- This screw squeezes two wedges together to lock a tripod head's ball. A hand knob on its outer end turns it with up to 1 N·m.
- Datum: outer face of the plain wedge, locked; distances run inward.
- Plain wedge: 0 to 8 mm, with a 6.3 mm clearance hole. The screw must push on its outer face.
- Tapped wedge: 10 to 18 mm, M6 × 1 right through.
- When opened, the wedges span 19.2 mm. The tapped one must stop there, so that a hard turn can't unscrew it.
- The bore's far wall is at 22.5 mm.
- Outward, the screw passes an 8.4 mm hole in the housing. The knob's bore is 7.95 mm, from 11 mm out to its floor at 21 mm.
- Greased inside, damp outside.
- 5,000 needed yearly.

One piece has to push one wedge and pull the other, so it is a shoulder screw. The shank is 8 mm thick and 21 mm long. It turns in the housing's hole and its outer 10 mm presses into the knob. A smooth press only 0.05 mm tight would need close tolerances to hold the knob, so the outer 8 mm has a straight knurl, rolled up to 8.2 mm across its crests. That is 0.25 mm tight in the 7.95 mm bore, enough to bite without close tolerances. Its shoulder bears on the plain wedge round the 6.3 mm hole. With a torque factor of 0.15 for greased threads, 1 N·m gives about 1,100 N: on 19 mm² that is 58 MPa.

The inner part is 6 mm thick and 21.25 mm long, plain for the first 7 mm and M6 beyond. The pull puts about 55 MPa on the thread's 20.1 mm² stress area.

A groove 4 mm across and 0.75 mm wide takes a standard E-clip, whose face lies 19.2 mm from the shoulder. That is the opening stop. Beyond the groove, 1.3 mm of tip backs up the clip, and the end stays 1.25 mm short of the bore's wall.

Stainless 303 turns well on an automatic lathe and needs no plating.

The model, in FreeCAD:

```python
"""Lock screw. Its shoulder is at z = 0, on the plain wedge's outer face; inward is -z."""

import FreeCAD as App
import Part
from FreeCAD import Vector

LOCK_SCREW = 6
EDGE = 0.3
WEDGE_OUT = 9
LIFT = 0.6
LOCK_SHANK = 8
LOCK_SHANK_L = 21
KNURL_D = 8.2
KNURL_L = 8
KNURL_RIBS = 52
KNURL_DEPTH = 0.22
LOCK_TIP = 1.3
CLIP_HOLE = 4
CLIP_GROOVE = 0.75
LOCK_SCREW_L = 2 * (WEDGE_OUT + LIFT) + CLIP_GROOVE + LOCK_TIP

groove_base = Vector(0, 0, LOCK_TIP - LOCK_SCREW_L)
groove = Part.makeCylinder(LOCK_SHANK / 2, CLIP_GROOVE, groove_base).cut(
    Part.makeCylinder(CLIP_HOLE / 2, CLIP_GROOVE, groove_base)
)

# The V grooves between the ribs of the straight knurl, which bites in the knob's bore
r = KNURL_D / 2
z = LOCK_SHANK_L - KNURL_L
diamond = Part.makePolygon([
    Vector(r + KNURL_DEPTH, 0, z),
    Vector(r, KNURL_DEPTH, z),
    Vector(r - KNURL_DEPTH, 0, z),
    Vector(r, -KNURL_DEPTH, z),
    Vector(r + KNURL_DEPTH, 0, z),
])
rib_gap = Part.Face(diamond).extrude(Vector(0, 0, KNURL_L))
knurl = Part.makeCompound([
    rib_gap.rotated(Vector(0, 0, 0), Vector(0, 0, 1), i * 360 / KNURL_RIBS)
    for i in range(KNURL_RIBS)
])

screw = Part.makeCylinder(LOCK_SHANK / 2, LOCK_SHANK_L - KNURL_L).multiFuse([
    Part.makeCylinder(KNURL_D / 2, KNURL_L, Vector(0, 0, LOCK_SHANK_L - KNURL_L)),
    Part.makeCylinder(LOCK_SCREW / 2, LOCK_SCREW_L, Vector(0, 0, -LOCK_SCREW_L)),
]).Solids[0]
end_edges = [
    e for e in screw.Edges
    if min(abs(e.CenterOfMass.z - LOCK_SHANK_L), abs(e.CenterOfMass.z + LOCK_SCREW_L)) < 1e-4
]
screw = screw.makeChamfer(EDGE, end_edges).cut(groove).cut(knurl)

result = screw
Part.show(result)
```
